- Joins two blocks of a toy robot face to face: one has a round hole, the other a cross-shaped hole. In two of nine places it is also the crank pin of a waving arm.
- Datum: the plane where the blocks meet.
- Round side: a 4.86 to 4.9 mm hole. Its narrow length starts 0.8 to 0.9 mm from the datum and ends 6.5 to 7.1 mm from it. Both mouths are at least 5.66 mm across.
- Cross side: slots 1.72 mm wide and 4.72 mm over the tips at the narrowest point, 3.5 to 8 mm from the datum. The crank ends at 6.65 mm, and nothing may stand out of it.
- The round side must turn freely; the cross side must not turn.
- A stalled arm motor puts about 24 N across the pin at mid-stroke.
- Children push it in and pull it out by hand, many times.
- 270,000 a year.

One end has to turn and the other has to grip, so the pin is half round and half cross. I mould it in acetal, which slides on the blocks' plastic and lets the snap end flex.

The round half is 4.64 mm across, 0.22 mm under the tightest hole. A 5.6 mm collar, 0.75 mm thick, sits in the near mouth. At the far end, 5.6 mm lips catch behind the narrow length. Each lip must move in by (5.6 − 4.86) / 2 = 0.37 mm, so the end is hollow and two crossed slits, 1.3 mm wide and 5.2 mm deep, split it into four prongs. The lips are ramped both ways, so a child can pull the pin out again.

The cross stub has 1.8 mm arms, which the 1.72 mm slots squeeze. It is 6.4 mm long and ends 0.25 mm inside the crank. The slits start 7.85 − 5.2 = 2.65 mm from the datum, and the prongs give under a side load, so I count only the unslit 2.65 − 0.8 = 1.85 mm in the hole as bearing: 24 N makes 24 / (4.64 × 1.85) = 2.8 MPa, far under acetal's yield of about 65 MPa.

The mould parts along the axis, and one slide hollows and slits the end.

The part in CadQuery (millimetres):

```python
"""Axle pin."""

import math
import cadquery as cq

U = 8
CROSS_ARM = 1.8
AXLE_R = 0.7
SMOOTH_PIN_D = 4.64
PIN_BORE = 3
PIN_LIP_D = 5.6
PIN_LIP = 0.8
PIN_COLLAR_D, PIN_COLLAR, PIN_SLIT, PIN_SLIT_DEPTH, PIN_SHORT = 5.6, 1.5, 1.3, 5.2, 0.15
AXLE_STUB = 6.4
DRAFT = 0.6
LEAN = math.tan(math.radians(DRAFT))


def cross(length, r=0.0, span=SMOOTH_PIN_D):
    """A cross axle from x = 0, its arms rounded at the tips."""
    arm = cq.Workplane("YZ").rect(span, CROSS_ARM).extrude(length).edges("|X").fillet(r)
    return arm.union(arm.rotate((0, 0, 0), (1, 0, 0), 90))


def pin_half(end, d):
    """A slit pin, not yet hollowed, from the collar at x = 0 to its tip at x = end. The lips have a ramp each way, so it comes out by hand."""
    s, r, lip = math.copysign(1, end), d / 2, PIN_LIP_D / 2
    section = [
        (0, 0),
        (end, 0),
        (end, r - 0.05),
        (end - s * 0.5 * PIN_LIP, lip),
        (end - s * 0.56 * PIN_LIP, lip),
        (end - s * PIN_LIP, r),
        (s * PIN_COLLAR / 2, r),
        (s * PIN_COLLAR / 2, PIN_COLLAR_D / 2),
        (0, PIN_COLLAR_D / 2),
    ]
    tip = cq.Workplane("XY", origin=(end, 0, 0))
    return (
        cq.Workplane("XY")
        .polyline(section)
        .close()
        .revolve(360, (0, 0, 0), (1, 0, 0))
        .cut(tip.box(2 * PIN_SLIT_DEPTH, U, PIN_SLIT))
        .cut(tip.box(2 * PIN_SLIT_DEPTH, PIN_SLIT, U))
    )


def pin_bore(end, depth):
    """The core pin that hollows one end."""
    return cq.Workplane(
        obj=cq.Solid.makeCone(
            PIN_BORE / 2,
            PIN_BORE / 2 - depth * LEAN,
            depth,
            cq.Vector(end, 0, 0),
            cq.Vector(-end, 0, 0),
        )
    )


stub = AXLE_STUB

a = PIN_SHORT - U
pin = (
    pin_half(a, SMOOTH_PIN_D)
    .cut(pin_bore(a, -a - 1))
    .union(cross(stub, r=AXLE_R, span=SMOOTH_PIN_D))
)

result = pin
```
